- One piece joins tyre, drive belt and axle on each wheel of a throwable robot. 1,200 a year.
- Datum: the hull's side wall, measured outward.
- Belt: HTD 8M, 12 mm wide, running from 9 to 21 mm; 30 teeth on the wheel. Pull up to 183 N (7 N m).
- Tyre: 30 mm wide, pushed on from outside to a stop at 21.5 mm. Its bore is 54 mm, with eight grooves 2.6 mm wide that reach 29.5 mm radius.
- Axle: flange 48.6 mm across, from 37 to 42 mm, its rim cut by six scallops of 7 mm radius, centred between the threads on a 44 mm circle; spigot 19.94 mm to 47.5 mm; six M4 threads on a 40 mm circle.
- A flat cap, 2 mm thick, lies on the outer face at 45 mm, under the same screws.
- Inside: a bearing carrier 37 mm across to 35 mm; screw heads within 25.5 mm radius to 8.5 mm. Bosses on the hull reach 6 mm.
- Landing load 5.6 kN at 36.5 mm. Water and grit.

Belt teeth, tyre splines and a thin shell in one piece suit moulding, and 1,200 a year carries the tool. PA6 with 30% glass gives the stiffness.

The outside only gets smaller going outward: flange 44.5 mm radius, toothed drum 37.5 mm, barrel 27 mm. It therefore draws along the axis with 0.6 degree draft. This is why the belt has a flange on the hull side only; the tyre's inner face stops it on the other.

A stepped core from the hull side leaves walls of about 2.2 mm in drum and barrel, a 2.5 mm web between them and a 3 mm outer face. The drum's bore, 63.4 mm, clears the carrier's screws.

The barrel passes over the axle's flange with about 0.3 mm to spare. In a hard landing it can rest on what the scallops leave of that rim, almost under the middle of the tyre, instead of loading the face alone. That is six lands, each about 11.5 mm long; where the load points at a scallop, the barrel bridges about 14 mm between two of them. Eight splines carry the torque to the tyre.

The model, in CadQuery:

```python
"""Wheel hub."""

from math import acos, atan2, cos, pi, radians, sin, tan
import cadquery as cq

axle_flange_at = 37
axle_flange_t = 5
pilot_d = 20
wheel_pcd, wheel_screws = 40, 6
drum_at, drum_flange_r, drum_flange_t, drum_bore_r = 7, 44.5, 1.8, 31.7
tyre_at = 21.5
barrel_r, barrel_wall, hub_web, hub_face, spline_w, spline_r = 27, 2.3, 2.5, 45, 2.6, 29.5
draft = 0.6
sectors = 8
belt_pitch = 8
drum_teeth = 30
pitch_r = drum_teeth * belt_pitch / 2 / pi
cord_depth = 0.69
tooth_r = 2.5
tooth_sink = 0.85
tooth_play = 0.2
drum_tip = 0.8
clearance = {2: 2.2, 2.5: 2.9, 3: 3.4, 4: 4.5}

flange_end = axle_flange_at + axle_flange_t


def cone(r, start, end):
    """A drafted round, of radius r at its start, that narrows toward its end."""
    return cq.Workplane("XY", origin=(0, 0, start)).circle(r).extrude(end - start, taper=draft)


def splined_barrel():
    """What the tyre sits on."""
    splines = (
        cq.Workplane("XY", origin=(0, 0, tyre_at))
        .polarArray(spline_r - 2, 0, 360, sectors)
        .rect(4, spline_w)
        .extrude(hub_face - tyre_at, taper=draft)
    )
    return cone(barrel_r, tyre_at, hub_face).union(splines)


def drum_outline(z, inset):
    """The toothed outline at height z, drawn in by inset."""
    drum_r = pitch_r - cord_depth
    groove_at = drum_r - tooth_sink
    groove_r = tooth_r + tooth_play
    tip_at = drum_r - drum_tip
    # the tip radii touch both the groove and the drum's round
    a = acos((tip_at**2 + groove_at**2 - (groove_r + drum_tip) ** 2) / (2 * tip_at * groove_at))
    b = atan2(tip_at * sin(a), tip_at * cos(a) - groove_at)
    step = 2 * pi / drum_teeth

    # centre's distance and angle, radius, start and end angles
    arcs = [
        (tip_at, -a, drum_tip - inset, -a, pi - b),
        (groove_at, 0, groove_r + inset, -b, b - 2 * pi),
        (tip_at, a, drum_tip - inset, b - pi, a),
        (0, 0, drum_r - inset, a, step - a),
    ]
    outline = cq.Workplane("XY", origin=(0, 0, z)).moveTo(
        (drum_r - inset) * cos(a), -(drum_r - inset) * sin(a)
    )
    for n in range(drum_teeth):
        turn = n * step
        for distance, angle, r, start, end in arcs:
            x, y = distance * cos(turn + angle), distance * sin(turn + angle)
            middle, last = [
                (x + r * cos(turn + t), y + r * sin(turn + t)) for t in ((start + end) / 2, end)
            ]
            outline = outline.threePointArc(middle, last)
    return outline.close().val()


def toothed_drum(start, end):
    """HTD 8M grooves, which flare through their tip radii."""
    inset = (end - start) * tan(radians(draft))
    drum = cq.Solid.makeLoft([drum_outline(start, 0), drum_outline(end, inset)], True)
    return cq.Workplane(obj=drum)


teeth_at = drum_at + drum_flange_t
screw_holes = (
    cq.Workplane("XY", origin=(0, 0, flange_end))
    .polarArray(wheel_pcd / 2, 0, 360, wheel_screws)
    .circle(clearance[4] / 2)
    .extrude(hub_face - flange_end, taper=draft)
)
hub = (
    toothed_drum(teeth_at, tyre_at)
    .union(cone(drum_flange_r, drum_at, teeth_at))
    .union(splined_barrel())
    .cut(cone(drum_bore_r, drum_at, tyre_at - hub_web))
    .cut(cone(barrel_r - barrel_wall + 0.1, tyre_at - hub_web, flange_end))
    .cut(cone(pilot_d / 2 + 0.1, flange_end, hub_face))
    .cut(screw_holes)
)

result = hub
```
